- Takes the rattle out of a gauge's turning bezel by pushing the dial forward against a flange in the bezel.
- Datum: the case's front face, a flat ring from 53.6 to 57.3 mm in diameter.
- The back of the dial, 57.7 mm in diameter, normally lies 0.6 mm in front of the datum. A push on the bezel can bring it to 0.4 mm.
- The bezel's bore round this space is 58.0 mm.
- Dial, bezel and window together weigh about 20 g and must stay forward in any position.
- The user turns the bezel with the fingers to set zero, so a few newtons is the most it may press. Dial and bezel then slide round over the case.
- Talc and rubber dust, no liquids.
- 8,000 pieces a year.

With only 0.6 mm between case and dial, a coil spring has no room, but a waved flat ring does. It is stamped from 0.2 mm stainless 301 spring strip, which needs no plating.

Three parallel bends make the waves. The outer two lie 19.4 mm from the centre line and cross the ring near 45°, so the dial rests on four crests about 90° apart and is pushed squarely.

Free, it stands about 0.6 mm higher than fitted, which gives an estimated one to two newtons, to be tested. The parts it holds weigh 0.2 N (0.020 kg x 9.81). A push to 0.4 mm still leaves it 0.2 mm short of flat.

The outside is 57.5 mm, which leaves 0.25 mm all round in the bezel. The bore is 52 mm, so the band spans the flat of the case. A 2 mm gap lets the ends move as the waves flatten.

CAD program (FreeCAD, mm):

```python
"""Wavy ring. A gap-type wave spring: bends along three parallel lines give four crests, which press the dial against the bezel's flange.

Drawn as fitted, 0.6 mm high over all. The tool must bend it higher, to stand about 1.2 mm high when free; bent as drawn, it would not press at all.
"""

import FreeCAD as App
import Part
from FreeCAD import Vector
import math

CASE_FRONT = 13.2
BEZEL_BACK = 8.5
BEZEL_FRONT = 19
DIAL_BACK = 13.8
DIAL_D = 57.7
WAVE_D, WAVE_BORE, WAVE_T, WAVE_GAP, WAVE_CREST, WAVE_BEND_R = 57.5, 52, 0.2, 2, 19.4, 1
BEZEL_L = BEZEL_FRONT - BEZEL_BACK
WAVE_H = DIAL_BACK - CASE_FRONT - WAVE_T


def mirrored(half):
    """A whole outline from its right half."""
    return half + [(-x, *rest) for x, *rest in reversed(half)]


def outline(corners, y):
    """A face across the y axis through corners (x, z) or (x, z, radius of the rounding)."""
    points = [Vector(c[0], y, c[1]) for c in corners]
    bends = []
    for i, (corner, p) in enumerate(zip(corners, points)):
        if len(corner) == 2:
            bends.append([p])
            continue
        radius = corner[2]
        before = (points[i - 1] - p).normalize()
        after = (points[(i + 1) % len(points)] - p).normalize()
        inward = (before + after).normalize()
        angle = before.getAngle(after) / 2
        setback = radius / math.tan(angle)
        bends.append([p + before * setback, p + inward * (radius / math.sin(angle) - radius), p + after * setback])

    edges = []
    for i, bend in enumerate(bends):
        edges.append(Part.makeLine(bends[i - 1][-1], bend[0]))
        if len(bend) == 3:
            edges.append(Part.Arc(*bend).toShape())
    return Part.Face(Part.Wire(edges))


half = [(WAVE_CREST, WAVE_H, WAVE_BEND_R), (DIAL_D / 2, 0), (DIAL_D / 2, WAVE_T), (WAVE_CREST, WAVE_H + WAVE_T, WAVE_BEND_R + WAVE_T)]
profile = outline([(0, 0, WAVE_BEND_R + WAVE_T), *half, (0, WAVE_T, WAVE_BEND_R), *mirrored(half)[len(half):]], -DIAL_D / 2)
ring = profile.extrude(Vector(0, DIAL_D, 0))
base = Vector(0, 0, -BEZEL_L / 2)
ring = ring.common(Part.makeCylinder(WAVE_D / 2, BEZEL_L, base))
ring = ring.cut(Part.makeCylinder(WAVE_BORE / 2, BEZEL_L, base))
ring = ring.cut(Part.makeBox(WAVE_D, WAVE_GAP, BEZEL_L, Vector(0, -WAVE_GAP / 2, -BEZEL_L / 2)))

result = ring
Part.show(result)
```
